Where the welding wire leaves a robot's feeder, a brass outlet 20 mm in diameter carries the torch cable, and this part clamps it to the feeder's aluminium frame. With the wire's axis as datum and x measured forward from the feed roll, the frame's flat face lies 0.5 mm behind the axis, reaches from x = 56 to 96 mm and from 30 mm below to 24 mm above, and has M6 threads at x = 78 mm, 16 mm above and below, and a half-round seat along the axis, 20 mm in diameter, for the outlet's rear half; at x = 97 mm the outlet widens to 48 mm. The moving cable may pull with 200 N along the wire, dust is everywhere, and the yearly number is 1,500.

Friction has to hold the outlet. Two M6 screws at only 2 kN each press it with 4 kN, and with a friction of 0.15 on both halves that holds 1.2 kN against the 200 N pull.

The block is 36 mm along the wire, from x = 60 to 96 mm, so it ends 1 mm before the outlet widens. It is 46 mm high, which leaves 3.7 mm of metal outside each 6.6 mm screw hole and 2.7 mm toward the seat.

The seat is a 20 mm bore centred on the wire's axis. The cap's face stops 0.5 mm in front of that axis. With the frame's 0.5 mm this leaves a 1 mm gap, so the screws always grip the brass. Eight millimetres remain over the seat.

The cap is milled from aluminium block and tumbled. Its four corners are rounded 3 mm.

The model, in CadQuery:

```python
"""Outlet cap."""

import cadquery as cq

CLEAR = {3: 3.4, 4: 4.5, 5: 5.5, 6: 6.6, 8: 9, 10: 11, 12: 13.5, 14: 15, 16: 18}

CLAMP_GAP = 0.5
OUTLET_SCREWS = [(78, 16), (78, -16)]
OUTLET_D = 20
OUTLET_FROM = 60

start = -18
end = -CLAMP_GAP

# cap with rounded corners and its cap screws
part = (
    cq.Workplane("XZ", origin=(0, end, 0))
    .center((OUTLET_FROM + 96) / 2, 0)
    .rect(96 - OUTLET_FROM, 46)
    .extrude(end - start)
    .edges("|Y")
    .fillet(3)
    .faces("<Y")
    .workplane(origin=(0, start, 0))
    .pushPoints(OUTLET_SCREWS)
    .hole(CLEAR[6])
)

# outlet seat
outlet = cq.Workplane("YZ", origin=(OUTLET_FROM - 1, 0, 0)).circle(OUTLET_D / 2).extrude(38)

result = part.cut(outlet)
```
